Behind the plasma cleaner's chamber, a live rod comes out of the earthed wall and is pulled tight by a nut. I need the insulator between that nut's washer and the wall. Measure outward from the wall's outer face.

- Wall: flat, with a 14 mm bore.
- Inner insulator: its spigot, 13.9 mm across, stands 3 mm out of the bore.
- Rod: 6 mm thick, ending 25 mm out, threaded from 6 mm outward. Washer, disc spring, two nuts and a cable lug take 13.6 mm of it.
- Washer: 12 mm across. It presses with 590 N.
- Room: an earthed sheet, 1.5 mm thick, lies on the wall, with a 28 mm hole round the rod.

The rod carries 565 V at 50 kHz, in air. Wall and rod are warm, about 60 °C. We make 150 machines a year with one of these in each, and there is no budget for a die.

The cap takes 590 N in compression and keeps a live washer away from earthed metal. I turn it from machinable ceramic, which needs no die at 150 a year.

Its recess, 14 mm wide and 3.5 mm deep, goes over the inner insulator's spigot. The spigot is 3 mm high, so 0.5 mm stays free and the cap stands on the wall. If it stood on the spigot, the nut would only squeeze the two insulators together, and not pull them tight against the wall. The lap also makes the hidden way from rod to wall 3 mm longer.

Outside, the cap is 26 mm across, 1 mm clear of the sheet all round, and 8 mm high, within the 11.4 mm that the rod leaves. From the washer's edge over the ceramic to the sheet is about 13 mm.

The floor under the washer is 4.5 mm thick, and its shear is 590 / (π × 12 × 4.5) ≈ 3.5 MPa. Bending counts for more, as the washer lies wholly over the recess. I take the floor as a loose ring, 6.1 mm inside, that rests on the recess's edge. Half the force acts 3.02 mm from the middle and its reaction 4.46 mm, which gives 295 × 1.44 ≈ 425 N·mm. The cut through the middle has 2 × 3.95 × 4.5² / 6 ≈ 26.7 mm³, so the mean stress is 16 MPa, and at the bore it is about 1.56 times that, 25 MPa. Machinable glass ceramic breaks in bending at about 90 MPa, so the floor holds. The outer edge has a 1 mm chamfer.

CAD program (OpenSCAD, mm):

```openscad
// Feed cap. The outer insulator, which laps over the inner one's spigot.

$fn = 96;

FEED_BORE = 14;
INSULATOR_D = 26;
INSULATOR_BORE = 6.1;
INSULATOR_OUT = 8;
INSULATOR_LAP = 3;

// A solid of revolution about z, from points [diameter, z].
module turned(profile) {
    rotate_extrude()
        polygon([for (p = profile) [p[0] / 2, p[1]]]);
}

turned([
    [FEED_BORE, 0],
    [INSULATOR_D, 0],
    [INSULATOR_D, INSULATOR_OUT - 1],
    [INSULATOR_D - 2, INSULATOR_OUT],
    [INSULATOR_BORE, INSULATOR_OUT],
    [INSULATOR_BORE, INSULATOR_LAP + 0.5],
    [FEED_BORE, INSULATOR_LAP + 0.5]
]);
```
